Each of the three legs of a folding floor stand is tied to the foot of the column by a brace. Its lower pivot is on a fixed lug 5.0 mm thick, rounded to 8 mm about the pivot. Its upper pivot, 184 mm away, is on the leg, a flat bar 20 mm wide and 4 mm thick with a 0.5 mm washer on each face. Both pivots are 5 mm rivets and must stay free to turn.

The brace swings from 33° to 85° above level. Folded, it lies almost along the leg's lower part, about 6° off it; fully spread, it should stop the leg. It pulls with about 200 N when the stand is loaded, and gets kicked and bumped on stage. The stand has a bright finish, and 60,000 braces are needed a year.

The pull is small: 200 N over two ears, each 9.8 x 1.8 mm beside the hole, is about 6 MPa. Handling and the fold decide the shape. I make it a channel in 1.8 mm DC01 sheet, so that its ears straddle both lug and leg and load the rivets evenly from two sides.

The inside width is 5.3 mm: the 4 mm leg, two washers and 0.3 mm of play. The same gap takes the 5.0 mm lug. Folded, the leg lies between the flanges.

The web stops 15 mm short of each pivot, which leaves room for the leg and the lug to turn. When the leg spreads fully, the web meets it and ends the travel. Holes are 5.2 mm for free rivets and lie in flat metal, clear of the bends.

At 60,000 a year a progressive die pierces, notches and folds it. The inside bend radius is 1 mm. Edges are polished before chrome plating.

The part in CadQuery (millimetres):

```python
"""Brace. A channel, web up; its ears reach round the lug and the leg."""

import cadquery as cq

LEG_T = 4
BRACE_L, BRACE_T, BRACE_BEND, BRACE_W = 184, 1.8, 1, 15
EAR_END, EAR_R, WEB_BACK = 8, 5, 15
RIVET_HOLE = 5.2
SHIM_T = 0.5
PIVOT_PLAY = 0.3
GAP = LEG_T + 2 * SHIM_T + PIVOT_PLAY  # inside the brace
BRACE_GRIP = GAP + 2 * BRACE_T

ear = (
    cq.Workplane("XY", origin=(0, 0, GAP / 2))
    .center(BRACE_L / 2, 0)
    .rect(BRACE_L + 2 * EAR_END, BRACE_W)
    .extrude(BRACE_T)
    .edges("|Z")
    .fillet(EAR_R)
    .faces(">Z")
    .workplane(origin=(0, 0, 0))
    .pushPoints([(0, 0), (BRACE_L, 0)])
    .hole(RIVET_HOLE)
)

web = (
    cq.Workplane("YZ", origin=(WEB_BACK, 0, 0))
    .center(BRACE_BEND + BRACE_T, 0)
    .rect(BRACE_W, BRACE_GRIP)
    .extrude(BRACE_L - 2 * WEB_BACK)
    .edges("|X")
    .fillet(BRACE_BEND + BRACE_T)
)
inside = (
    cq.Workplane("YZ", origin=(WEB_BACK, 0, 0))
    .center(BRACE_BEND, 0)
    .rect(BRACE_W, GAP)
    .extrude(BRACE_L - 2 * WEB_BACK)
    .edges("|X")
    .fillet(BRACE_BEND)
)

result = web.cut(inside).union(ear).union(ear.mirror("XY"))
```
